Floor of a 60 kg wheeled ward robot. Origin at its centre, front −y, mm; bearings run from the front toward +x.

- Underside 65 above ground; surrounding skirt: inside radius 222.
- Below, 5.5 holes: castors (±105, ±122), (0, −174), (0, −122), on 34 squares; small wheels (±157, ±97), (0, 180), pairs 34 apart along x.
- Drive units, axle 82.5 up, travel ±10: tyres 165 × 40 at x ±160; brakes 106 across, x 124–138; clamps x 98–124, 46 wide.
- Above, M6 ends: rods (±111, ±42), pillars (±111, ±72). M4 skirt blocks: radius 207, bearings 48, 132, 228, 312.
- M4 fixings: (±88, −45), (±88, 75), (±76, −176), (±76, −114), (±52, −147), (±18, 165), (±72, 165), (±29, 204), (±50, ±185).
- 3.4 holes: (±30, −199); pairs 32 apart, radius 205, bearings 20, 160, 200, 340.
- Cable bushing: 18, at (58, −114).
- Up to 150 N per castor; trail 15, but none on the two fixed ones at x 0; wet mopping.
- 200 yearly.

Nearly everything in the base screws to this plate, from both sides. I make it a flat disc of 6 mm S235, 216 mm in radius, laser-cut, then tapped in a jig and powder-coated. Six millimetres holds a full M5 thread, so no nuts are needed. Steel also puts about 5.3 kg at the lowest level, which helps a tall robot stand.

Bending is mild. A corner castor's 150 N acts up to 65 mm from the nearest pillar, so 9.8 N m on a strip about 80 mm wide gives some 20 MPa. The castor at (0, −174) stands 151 mm from the nearest pillar. Even if that pillar took its whole 150 N, 22.6 N m on such a strip would give some 47 MPa, a fifth of the steel's yield.

Each wheel opening is stepped to follow what moves through it: 8 mm inside the tyre, 1.5 mm inside the brake and 7 mm inside the clamp. One large rectangle would cut away the metal round the rods and pillars. As it is, more than 8 mm remains beside each rod's hole.

Rod holes are 6.4 mm and pillar holes 6.6 mm, both for M6 screws from below.

The part in FreeCAD (millimetres):

```python
"""Bottom plate."""

from math import cos, radians, sin, tan
import FreeCAD as App
import Part
from FreeCAD import Vector

BASE_R = 225
WHEEL_R = 82.5
TRACK = 320
TYRE_W = 40
CARRIER_X = 111
CARRIER = (26, 112)
GUIDE_Y = 42
GUIDE_HOLE = 6.4
BRAKE_D = 106
CASTER_X = 105
CASTER_Y = 122
CASTER_PITCH = 34
SILL_WHEELS = [(0, -174), (0, -122)]
ANTI_TIP_X, ANTI_TIP_Y, ANTI_TIP_REAR = 157, 97, 180  # fixed wheels before and behind each tyre, and at the tail, catch the robot when it is pushed
FLOOR_T = 6
FLOOR_R = 216
LOWER_PILLAR_Y = 72
BATTERY_Y = 15
GUARD_FOOT_X = 88
GUARD_FOOT_Y = 60
COMPUTER_Y = -147
COMPUTER_HOLES = [(-52, 0), (52, 0)]
SCANNER_Y = -145
SCANNER_FEET = [(x, y) for x in (-76, 76) for y in (-31, 31)]
PAN_FEET = [(x, y) for x in (-50, 50) for y in (-185, 185)]
CLIFF_R = 205
CLIFF_BEARINGS = (20, 160, 200, 340)
TWO_EARS = [(-16, 0), (16, 0)]
SKIRT_BOSS_R = 207
SKIRT_BOSS_BEARINGS = (48, 312, 132, 228)
CONTACT_BLOCK_Y = 204
CONTACT_BLOCK_HOLES = [(-29, 0), (29, 0)]
CONTACTOR_AT, FUSE_AT, WIDE_EARS = (-45, 165), (45, 165), [(-27, 0), (27, 0)]
EDGE_RELAY_AT = (0, -199)
EDGE_RELAY_HOLES = [(-30, 0), (30, 0)]
FLOOR_WAY = (58, -114)
WAY_D = 18
CLEAR = {3: 3.4, 4: 4.5, 5: 5.5, 6: 6.6}


def polar(r, bearing):
    return r * sin(radians(bearing)), -r * cos(radians(bearing))


def circle(r, bearings):
    return [polar(r, a) for a in bearings]


def shifted(points, *centres):
    return [(x + u, y + v) for u, v in centres for x, y in points]


def swung(points, bearings):
    """Points drawn for the front, carried round to each bearing."""
    return [(x * cos(radians(a)) - y * sin(radians(a)), x * sin(radians(a)) + y * cos(radians(a))) for a in bearings for x, y in points]


def corners(x, y):
    return [(u, v) for u in (x, -x) for v in (-y, y)]


def outline(points):
    """A polygon; a third number rounds that corner."""
    places = [Vector(p[0], p[1], 0) for p in points]
    arcs, ends = [], []
    for i, p in enumerate(points):
        at = places[i]
        if len(p) > 2:
            r = p[2]
            back = (places[i - 1] - at).normalize()
            ahead = (places[(i + 1) % len(places)] - at).normalize()
            half = back.getAngle(ahead) / 2
            reach = r / tan(half)
            middle = at + (back + ahead).normalize() * (r / sin(half) - r)
            start, end = at + back * reach, at + ahead * reach
            arcs.append(Part.Arc(start, middle, end).toShape())
            ends.append((start, end))
        else:
            arcs.append(None)
            ends.append((at, at))
    edges = []
    for i, arc in enumerate(arcs):
        if arc:
            edges.append(arc)
        edges.append(Part.LineSegment(ends[i][1], ends[(i + 1) % len(ends)][0]).toShape())
    return Part.Face(Part.Wire(edges))


def pierce(points, d):
    """Cutters for holes through the plate."""
    return [Part.makeCylinder(d / 2, FLOOR_T + 2, Vector(x, y, -1)) for x, y in points]


SIDES = [0, 180]
GUIDES, LOWER_PILLARS = (corners(CARRIER_X, y) for y in (GUIDE_Y, LOWER_PILLAR_Y))
CASTERS = corners(CASTER_X, CASTER_Y)
CASTER_HOLES, ANTI_TIP_HOLES = corners(CASTER_PITCH / 2, CASTER_PITCH / 2), [(-CASTER_PITCH / 2, 0), (CASTER_PITCH / 2, 0)]
ANTI_TIPS = [*corners(ANTI_TIP_X, ANTI_TIP_Y), (0, ANTI_TIP_REAR)]
GUARD_FEET = shifted(corners(GUARD_FOOT_X, GUARD_FOOT_Y), (0, BATTERY_Y))


def floor_taps():
    return {5: [*shifted(CASTER_HOLES, *CASTERS, *SILL_WHEELS), *shifted(ANTI_TIP_HOLES, *ANTI_TIPS)],
            4: [*GUARD_FEET, *PAN_FEET, *shifted(SCANNER_FEET, (0, SCANNER_Y)), *shifted(WIDE_EARS, CONTACTOR_AT, FUSE_AT), *shifted(CONTACT_BLOCK_HOLES, (0, CONTACT_BLOCK_Y)),
                *shifted(COMPUTER_HOLES, (0, COMPUTER_Y))],
            3: [*swung(shifted(TWO_EARS, (0, -CLIFF_R)), CLIFF_BEARINGS), *shifted(EDGE_RELAY_HOLES, EDGE_RELAY_AT)]}


wheel_x, brake_x, clamp_x, brake_y = TRACK / 2 - TYRE_W / 2 - 8, CARRIER_X + CARRIER[0] / 2 - 1.5, CARRIER_X - CARRIER[0] / 2 - 7, BRAKE_D / 2 + 6
steps = [(BASE_R, WHEEL_R + 5), (wheel_x, WHEEL_R + 5, 6), (wheel_x, brake_y, 4), (brake_x, brake_y, 4), (brake_x, 27, 4), (clamp_x, 27, 4)]
part = Part.makeCylinder(FLOOR_R, FLOOR_T)
bay = outline([*steps, *[(x, -y, *r) for x, y, *r in reversed(steps)]]).extrude(Vector(0, 0, FLOOR_T))
for side in SIDES:
    part = part.cut(bay.rotated(Vector(0, 0, 0), Vector(0, 0, 1), side))
holes = [*pierce(GUIDES, GUIDE_HOLE),
         *pierce(LOWER_PILLARS, CLEAR[6]),
         *pierce(circle(SKIRT_BOSS_R, SKIRT_BOSS_BEARINGS), CLEAR[4]),
         *pierce([FLOOR_WAY], WAY_D)]
for d, points in floor_taps().items():
    holes += pierce(points, d)

result = part.cut(holes)
Part.show(result)
```
